The camera carrier of our crawler hangs on two steel pins, and each pin needs a bearing at either side of the carrier: 1,200 a year in all.

The carrier's side faces are 32 mm apart. Taking one face as zero, the hole is 10 mm, reamed. The pin is 7.96 mm stainless. Outside, a stainless spacer of 15 mm diameter on the pin starts 2.6 mm from the face; it turns against the carrier and must not touch the aluminium.

The pins turn through 60 degrees when the height is set by hand, a few times a day. Design for a head-on knock on the camera with the lift folded, which puts 2.2 kN on the front pin, shared by its two bearings. Sewage gets in, and nobody will grease it.

Slow, rare movement in dirty water suits a plain bush in phosphor bronze, which runs on stainless without seizing and needs no seal. It is turned and reamed from bar.

The spigot is 10 mm long and 10.03 across, for a press fit. Two of them leave 12 mm free in the middle of the carrier. The bore is made 8.03 mm and closes to 8.00, which gives 0.04 mm of play on the pin.

The flange is 15 mm across, like the spacer, and 2.5 mm thick. It takes the side thrust and keeps the spacer off the aluminium, with 0.1 mm of end play. It stands outside the hole, so its own 2.5 mm of bore isn't squeezed and stays at 8.03 mm; only the spigot's 10 mm count as bearing length. One bush then carries 1,100 / (8 × 10) = 14 MPa in that knock, which is light for bronze at rest.

The model, in build123d:

```python
"""Pivot bush."""

import math
from build123d import *

POINT_ANGLE = 140
PRESS = 0.03
EYE_R = 7.5
PIN_D = 8
BUSH_D = 10
BUSH_FLANGE = 2.5


def flanged(bore, d, length, flange):
    """Section of a pressed bush, with z = 0 under its flange. Pressing closes the spigot's bore to size."""
    inside, outside = (bore + PRESS) / 2, (d + PRESS) / 2
    return [(inside, -length), (outside, -length, -0.3), (outside, 0), (EYE_R, 0), (EYE_R, flange, -0.3), (inside, flange, -0.3)]


PIVOT_BUSH = flanged(PIN_D, BUSH_D, 10, BUSH_FLANGE)
SUB = Mode.SUBTRACT
PLAN_VIEW = Plane.XZ  # sections of turned pieces, in x and z


def outline(corners, plane=Plane.XY):
    """A sketch through corners (x, y). A third number rounds the corner, or chamfers it if negative; a lone number is the radius of an arc to the next corner."""
    with BuildSketch(plane) as sketch:
        with BuildLine():
            last, radius = corners[0][:2], 0
            for corner in [*corners[1:], corners[0]]:
                if not isinstance(corner, tuple):
                    radius = corner
                    continue
                RadiusArc(last, corner[:2], -radius) if radius else Line(last, corner[:2])
                last, radius = corner[:2], 0
        make_face()
        for x, y, size in (c for c in corners if isinstance(c, tuple) and len(c) == 3 and c[2]):
            (fillet if size > 0 else chamfer)(sketch.vertices().sort_by_distance((x, y, 0))[0], abs(size))
    return sketch.sketch


def turned(section, mode=Mode.ADD):
    revolve(outline(section, PLAN_VIEW), Axis.Z, mode=mode)


def drill(*sets):
    for holes in sets:
        d, depth = holes.pilot
        point = 0 if holes.kind in ("bottom", "flat", "seat") else d / 2 / math.tan(math.radians(POINT_ANGLE / 2))
        mouth = [(holes.sink / 2, 0), (holes.d / 2, (holes.sink - holes.d) / 2)] if holes.sink else [(holes.d / 2, 0)]
        below = [(d / 2, holes.depth), (d / 2, depth)] if d < holes.d else []
        with BuildPart() as tool:
            turned([(0, 0), *mouth, (holes.d / 2, holes.depth), *below, (0, depth + point)])
        with Locations(*[Plane(at, z_dir=holes.way) for at in holes.at]):
            add(tool.part, mode=SUB)


def made_of(section, *holes):
    with BuildPart() as piece:
        turned(section)
        drill(*holes)
    return piece.part


result = made_of(PIVOT_BUSH)
```
